Under an encoder's detector board lies a bare aluminium plate, and the board's vias and tracks must not touch it. Design the insulation between them. Positions are about the shaft axis.

- Board: a ring sector, radii 9.5 to 21.5 mm, from 212° to 336°, carrying 5 V.
- Two M2 screws with 4 mm heads clamp the board through the insulation at radius 19.1 mm, 226° and 321°.
- A header's pin tails stand 0.8 mm out of the board's underside, in a field 5.5 mm (tangential) by 1.7 mm at radius 18.8 mm, 294°. The plate has a window there, 8 mm (tangential) by 3.2 mm, about the same centre.
- The board's height sets an optical gap of 0.4 mm, so the thickness must be even.
- It is fitted to the board before the board goes in.
- 20,000 a year, at up to 100 °C.

PET film insulates far beyond 5 V, comes in even thickness and can be stuck to the board beforehand. It is die-cut from 0.5 mm sheet to the board's own outline, so tracks at the edge are covered too, except in the notches for the screws and the header. There the film on either side holds the board 0.5 mm off the plate, and that much air is ample for 5 V.

The screws and the header get notches open to the outer rim instead of holes. The whole piece is then one closed cut with no small slugs to clear. The screw notches are 3 mm wide with a round end about the screw: 0.5 mm clear of the thread, yet narrower than the 4 mm head, so film still backs the board under the head's edge. The header's notch is 7 mm wide and reaches in to radius 17.2 mm, which leaves about 0.8 mm round the pins. Their tails pass through the film and end 0.3 mm below it, in the plate's window.

CAD program (FreeCAD, mm):

```python
"""Detector film. Stuck under the detector board, to keep its vias and tracks off the base."""

import FreeCAD as App
import Part
from FreeCAD import Vector

LINK_WINDOW = (8, 3.2)
FILM_T, FILM_NOTCH, FILM_LINK_NOTCH = 0.5, 3, 7
SENSOR_RADII = (9.5, 21.5)
SENSOR_SPAN = (212, 336)
SENSOR_SCREW_R = 19.1
SENSOR_SCREW_ANGLES = (226, 321)
LINK_R = 18.8
LINK_ANGLE = 294

ORIGIN, Z = Vector(0, 0, 0), Vector(0, 0, 1)

inner, outer = SENSOR_RADII
a, b = SENSOR_SPAN
sector = Part.makeCylinder(outer, FILM_T, ORIGIN, Z, b - a).rotated(ORIGIN, Z, a)
part = sector.cut(Part.makeCylinder(inner, FILM_T))

# Screw notches, open at the outer edge
slot = Part.makeBox(2 * (outer - SENSOR_SCREW_R), FILM_NOTCH, FILM_T,
                    Vector(SENSOR_SCREW_R, -FILM_NOTCH / 2, 0))
slot = slot.fuse(Part.makeCylinder(FILM_NOTCH / 2, FILM_T, Vector(SENSOR_SCREW_R, 0, 0)))
for angle in SENSOR_SCREW_ANGLES:
    part = part.cut(slot.rotated(ORIGIN, Z, angle))

# Link notch, with rounded corners
length = 2 * (outer - LINK_R) + LINK_WINDOW[1]
notch = Part.makeBox(length, FILM_LINK_NOTCH, FILM_T,
                     Vector(outer - length / 2, -FILM_LINK_NOTCH / 2, 0))
notch = notch.makeFillet(1, [e for e in notch.Edges if e.BoundBox.ZLength > FILM_T / 2])
part = part.cut(notch.rotated(ORIGIN, Z, LINK_ANGLE))

result = part.removeSplitter()
Part.show(result)
```
